A robot's turret has to turn slightly more than a full circle, so its hard stop is a small dog that swings 24° to either side. Your part holds the dog.

Datum: the dog's pivot on the base's flat top, x toward the turret's axis. A 16 mm hardened pin stands 50 mm out of the base there. The dog is 40 mm thick, 14 mm in radius round the pin, narrowing to 6 mm radius at x = 52. At each end of its swing it must lie flat on a urethane pad, 26 × 38 × 10 mm, centred 23 mm along the flank. The base has M16 threads at (18, ±45).

The turret's lug sweeps past at x = 39 and pushes the dog with 11 kN, 42 mm from the pin. The stop stands in the open among spatter. 1,500 a year.

By levers, 11 kN at 42 mm puts 11 × 42 / 23 ≈ 20 kN on the pad and about 10 kN on the pin. That calls for a solid piece, so it is milled from a block of S235, 48 × 122 × 60 mm. Its front ends at x = 34, 5 mm short of the lug.

The slot is cut from below, 40.5 mm high for the 40 mm dog. Its walls stand 24 mm from the pivot and flare by 15°, so that with a 10 mm pad on each, the dog's tapered flank lands flat.

The roof over the slot is 19.5 mm thick, and a blind hole in it takes the top of the pin. The pin is then held at both ends. As a cantilever it would see 10,000 × 20 / 402 ≈ 500 MPa. The blind hole also keeps it from working out.

Two M16 screws, with sunk heads, go down through the legs beside the slot.

The model, in build123d:

```python
"""Stop block."""

import math
from typing import NamedTuple
from build123d import *

def top(z, x=0, y=0):
    return Plane((x, y, z), (1, 0, 0), (0, 0, 1))


def under(z, x=0, y=0):
    return Plane((x, y, z), (1, 0, 0), (0, 0, -1))


def polar(radius, angle, centre=(0, 0)):
    return (centre[0] + radius * math.cos(math.radians(angle)), centre[1] + radius * math.sin(math.radians(angle)))


def grid(xs, ys):
    return tuple((x, y) for x in xs for y in ys)


def rounded(x0, y0, x1, y1, r):
    """Outlines are circles (x, y, r), anticlockwise, joined by tangents; a negative r is a hollow. This one is a rectangle."""
    return ((x0 + r, y0 + r, r), (x1 - r, y0 + r, r), (x1 - r, y1 - r, r), (x0 + r, y1 - r, r))


class Thread(NamedTuple):
    pitch: float
    drill: float
    clear: float
    head: float
    key: float
    counterbore: float


G18 = 9.73  # G 1/8 pipe thread
THREAD = {
    3: Thread(0.5, 2.5, 3.4, 5.5, 2.5, 6.5), 4: Thread(0.7, 3.3, 4.5, 7, 3, 8), 5: Thread(0.8, 4.2, 5.5, 8.5, 4, 10),
    6: Thread(1, 5, 6.6, 10, 5, 11), 8: Thread(1.25, 6.8, 9, 13, 6, 15), 10: Thread(1.5, 8.5, 11, 16, 8, 18),
    12: Thread(1.75, 10.2, 13.5, 18, 10, 20), 16: Thread(2, 14, 17.5, 24, 14, 26), G18: Thread(0.907, 8.8, 10, 14, 5, 16),
}


class Bolts(NamedTuple):
    """A set of screws. The plane is the mouth of the tapped holes; grip is what lies between it and the heads."""
    size: float
    length: float
    grip: float
    spots: tuple
    plane: Plane = Plane.XY

    @property
    def tapped(self):
        return self.length - self.grip + 2 * THREAD[self.size].pitch

    @property
    def drilled(self):
        return self.tapped + 3 * THREAD[self.size].pitch


DRAFT = 1.5  # degrees on castings
SLIP = 0.03  # a dowel's play in the piece that comes off
CENTRE = ((0, 0),)
BOX_HIGH = 146
STOP_AT = top(BOX_HIGH + 2, -286)  # pivot of the stop dog
STOP_BLOCK, STOP_BLOCK_HIGH = rounded(-14, -61, 34, 61, 5), 60
DOG, DOG_THICK, DOG_SWING, DOG_PIN, DOG_PIN_DEEP = ((0, 0, 14), (52, 0, 6)), 40, 24, (16, 70), 20
DOG_PIN_ROOM = DOG_PIN[1] - DOG_PIN_DEEP + 1  # the block's blind hole keeps the pin in
DOG_PAD = (26, 10, 38)
DOG_FLANK, DOG_WALL = DOG_SWING - math.degrees(math.asin((DOG[0][2] - DOG[1][2]) / DOG[1][0])), DOG[0][2] + DOG_PAD[1]
STOP_BOLTS = Bolts(16, 65, 43, grid((18,), (-45, 45)), STOP_AT)


def tangents(circles, inset=0):
    """The arcs of an outline, as (start, middle, end, radius); straight lines join them."""
    circles = [(x, y, r - inset) for x, y, r in circles]
    normals = []
    for (x0, y0, r0), (x1, y1, r1) in zip(circles, circles[1:] + circles[:1]):
        normals.append(math.degrees(math.atan2(y1 - y0, x1 - x0) - math.acos((r0 - r1) / math.hypot(x1 - x0, y1 - y0))))
    arcs = []
    for (x, y, r), a, b in zip(circles, normals[-1:] + normals, normals):
        sweep = (b - a) % 360 if r > 0 else -((a - b) % 360)
        arcs.append((*(polar(r, a + sweep * share, (x, y)) for share in (0, 0.5, 1)), r))
    return arcs


def outline(circles, inset=0):
    """The face inside an outline."""
    if len(circles) == 1:
        (x, y, r), = circles
        return Face(Wire.make_circle(r - inset, top(0, x, y)))
    arcs, edges = tangents(circles, inset), []
    for arc, following in zip(arcs, arcs[1:] + arcs[:1]):
        edges += [Edge.make_three_point_arc(*arc[:3]), Edge.make_line(arc[2], following[0])]
    return Face(Wire(edges))


def slab(plane, circles, high, edge=0, inset=0, draft=DRAFT):
    """An outline raised from a plane with draft (below it, if high is negative), its far edge rounded."""
    way = plane.z_dir * math.copysign(1, high)
    sketch = plane.location * outline(circles, inset)
    with BuildPart(mode=Mode.PRIVATE) as block:
        extrude(sketch if sketch.normal_at().dot(way) > 0 else -sketch, abs(high), taper=draft)
        if edge:
            fillet(block.faces().sort_by(Axis(plane.origin, way))[-1].edges(), edge)
    return block.part


def prism(plane, circles, high, inset=0, mode=Mode.ADD):
    add(slab(plane, circles, high, inset=inset, draft=0), mode=mode)


def spun(points):
    """A solid of revolution about z through (radius, z) points."""
    return Solid.revolve(Face(Wire.make_polygon([(r, 0, z) for r, z in points])), 360, Axis.Z)


def sink(plane, points, spots=CENTRE):
    """Cuts a round shape, given as (radius, z) from its mouth inward, at each spot."""
    cutter = spun([(0, points[0][1]), *points] + ([(0, points[-1][1])] if points[-1][0] else []))
    add([plane.location * Pos(*spot) * cutter for spot in spots], mode=Mode.SUBTRACT)


def bore(plane, diameter, depth, spots=CENTRE, above=0):
    sink(plane, [(diameter / 2, above), (diameter / 2, -depth)], spots)


def clear(bolts, plane=None, sunk=0):
    """Clearance holes through the grip, with counterbores that reach so far above the heads' seats."""
    thread = THREAD[bolts.size]
    heads = [(thread.counterbore / 2, bolts.grip + sunk), (thread.counterbore / 2, bolts.grip)] if sunk else []
    sink(plane or bolts.plane, heads + [(thread.clear / 2, bolts.grip), (thread.clear / 2, 0)], bolts.spots)


def slot_wall(side):
    """Two points beyond the ends of one wall of the stop block's slot."""
    return [polar(along, side * DOG_FLANK, polar(DOG_WALL, side * (DOG_FLANK + 90))) for along in (-12, 46)]


with BuildPart() as block:
    prism(Plane.XY, STOP_BLOCK, STOP_BLOCK_HIGH)
    with BuildSketch():
        Polygon(*slot_wall(-1), *slot_wall(1)[::-1], align=None)
    extrude(amount=DOG_THICK + 0.5, mode=Mode.SUBTRACT)
    bore(under(0), DOG_PIN[0] + SLIP, DOG_PIN_ROOM)
    clear(STOP_BOLTS, Plane.XY, sunk=STOP_BLOCK_HIGH - STOP_BOLTS.grip)

result = block.part
```
